- A moth's soft foam thorax covers its wing linkage. It needs a hard back that holds it on the frame and comes off only with a key.
- Datum: the centre of the frame's front plate, on its front face.
- That plate is 6 mm thick. Two of its windows, 22 mm square, are centred 30 mm to each side and 50 mm below the datum.
- The frame's top face is 83 mm above the datum and starts 2 mm behind the front face; the front plate ends 6 mm lower. The top face has an M5 thread on the centre line, 11 mm behind the front face.
- The foam is 210 mm wide and 176 mm high, with a flat back. It must close against the body without a gap.
- Wind pulls with about 20 N in a 25 m/s gust.
- Rain reaches it. Number needed: 20 a year.

Hooks below and one screw above let a fitter hang the thorax first and then lock it. Both can be bent from a single 2 mm sheet of S235, laser-cut and folded on a brake.

The body is 90 mm wide and about 123 mm high, a broad face for the glue in the foam. Two hooks, 14 mm wide, leave 4 mm on each side in the 22 mm windows. They slant down and back at 45 degrees, so they ride over the windows' lower edges and draw the thorax toward the frame as it drops. As drawn, they don't close the gap: the tab lands on the frame while the hooks are still 0.2 mm above those edges, and at 45 degrees that leaves the thorax 0.2 mm of play forward. The tab must be folded 0.7 mm higher. The hooks then seat first, with 0.5 mm left under the tab for the tolerance of the folds, and the screw presses them home.

At the top, a 20 mm wide tab folds back over the frame. Its 6.6 mm hole gives the M5 screw 0.8 mm of play all round, which takes up the tolerance of the folds. With the screw in, the plate can't rise, so the hooks can't leave the windows.

The plate is thin enough to sink into the foam's back, and paint keeps rust off.

The part in FreeCAD (millimetres):

```python
"""Thorax plate. It is bonded into the thorax. Two hooks slant down into the front plate's windows, and the screw through its tab keeps them there.
The origin is on the sheet's front face, 2 mm in front of the datum; y points up and z back into the frame."""

import math
import FreeCAD as App
import Part
from FreeCAD import Vector

X = Vector(1, 0, 0)
CLEAR = {3: 3.4, 4: 4.5, 5: 5.5, 6: 6.6, 8: 9, 10: 11}
FLANGE_SCREW = (30, 50)
CHASSIS_T = 5
CHASSIS_GAP = 156
CHEST_Y = -345  # the front face of the frame's front plate, measured as THORAX_SCREW_Y is
CHASSIS_H = CHASSIS_GAP + 2 * CHASSIS_T
BAR_T = 6
BAR_WINDOW = 22
BACKING_T, BACKING_W, BACKING_R, BACKING_TAB, BACKING_HOOK, THORAX_SCREW_Y = 2, 90, 3, (20, 20), (14, 13), -334  # the thorax's plate; width and reach of its tab and its hooks


def sin(degrees):
    return math.sin(math.radians(degrees))


def cos(degrees):
    return math.cos(math.radians(degrees))


def bent(corners, offset):
    """The straights and arcs, offset to one side, of a bent line through corners (y, z, bend radius): (start, end) or (start, middle, end)."""
    points, runs = [Vector(-BACKING_W, y, z) for y, z, _ in corners], []
    here = points[0] + X.cross((points[1] - points[0]).normalize()) * offset
    for a, b, c, (_, _, r) in zip(points, points[1:], points[2:], corners[1:]):
        u, v = (b - a).normalize(), (c - b).normalize()
        m, n = X.cross(u), X.cross(v)
        half = math.degrees(u.getAngle(v)) / 2
        reach = r * sin(half) / cos(half)
        start, end = b - u * reach + m * offset, b + v * reach + n * offset
        middle = b + (v - u).normalize() * (r / cos(half) - r) + (m + n).normalize() * offset
        runs += [(here, start), (start, middle, end)]
        here = end
    return runs + [(here, points[-1] + X.cross((points[-1] - points[-2]).normalize()) * offset)]


def course(corners):
    """The section of the bent sheet."""
    front, back = bent(corners, -BACKING_T / 2), bent(corners, BACKING_T / 2)
    runs = front + back + [(front[0][0], back[0][0]), (front[-1][-1], back[-1][-1])]
    edges = [Part.LineSegment(*run).toShape() if len(run) == 2 else Part.Arc(*run).toShape() for run in runs]
    return Part.Face(Part.Wire(Part.sortEdges(edges)[0]))


HOOK_BEND = round(BAR_T + BACKING_T * (0.5 + cos(45)) + 0.2 - FLANGE_SCREW[1] - BAR_WINDOW / 2, 1)  # the hooks pass 0.2 above the lower edges of the front plate's windows
BACKING = [(HOOK_BEND - BACKING_HOOK[1], BACKING_T / 2 + BACKING_HOOK[1], 0), (HOOK_BEND, BACKING_T / 2, BACKING_R),
           ((CHASSIS_H + BACKING_T) / 2, BACKING_T / 2, BACKING_R), ((CHASSIS_H + BACKING_T) / 2, BACKING_TAB[1], 0)]  # the middle of the sheet: height, depth, bend radius
BACKING_BODY = (HOOK_BEND + 3 * BACKING_T, CHASSIS_H / 2 - 3 * BACKING_T)


def backing_outline(low, high):
    """The thorax's plate from the front, with hooks that reach down to low and a tab that reaches up to high."""
    z, depth = -2 * BACKING_TAB[1], 4 * BACKING_TAB[1]
    body = Part.makeBox(BACKING_W, BACKING_BODY[1] - BACKING_BODY[0], depth, Vector(-BACKING_W / 2, BACKING_BODY[0], z))
    body = body.makeFillet(4, [e for e in body.Edges if e.BoundBox.ZLength > depth / 2])
    tab = Part.makeBox(BACKING_TAB[0], high, depth, Vector(-BACKING_TAB[0] / 2, 0, z))
    hooks = [Part.makeBox(BACKING_HOOK[0], -low, depth, Vector(x - BACKING_HOOK[0] / 2, low, z))
             for x in (-FLANGE_SCREW[0], FLANGE_SCREW[0])]
    return body.multiFuse([tab] + hooks).removeSplitter()


outline = backing_outline(-CHASSIS_H, CHASSIS_H)
plate = course(BACKING).extrude(X * (2 * BACKING_W))
plate = plate.common(outline)
plate = plate.cut(Part.makeCylinder(CLEAR[6] / 2, 4 * BACKING_T,
                                    Vector(0, CHASSIS_H / 2 - 2 * BACKING_T, BACKING_T + THORAX_SCREW_Y - CHEST_Y), Vector(0, 1, 0)))

result = plate.removeSplitter()
Part.show(result)
```
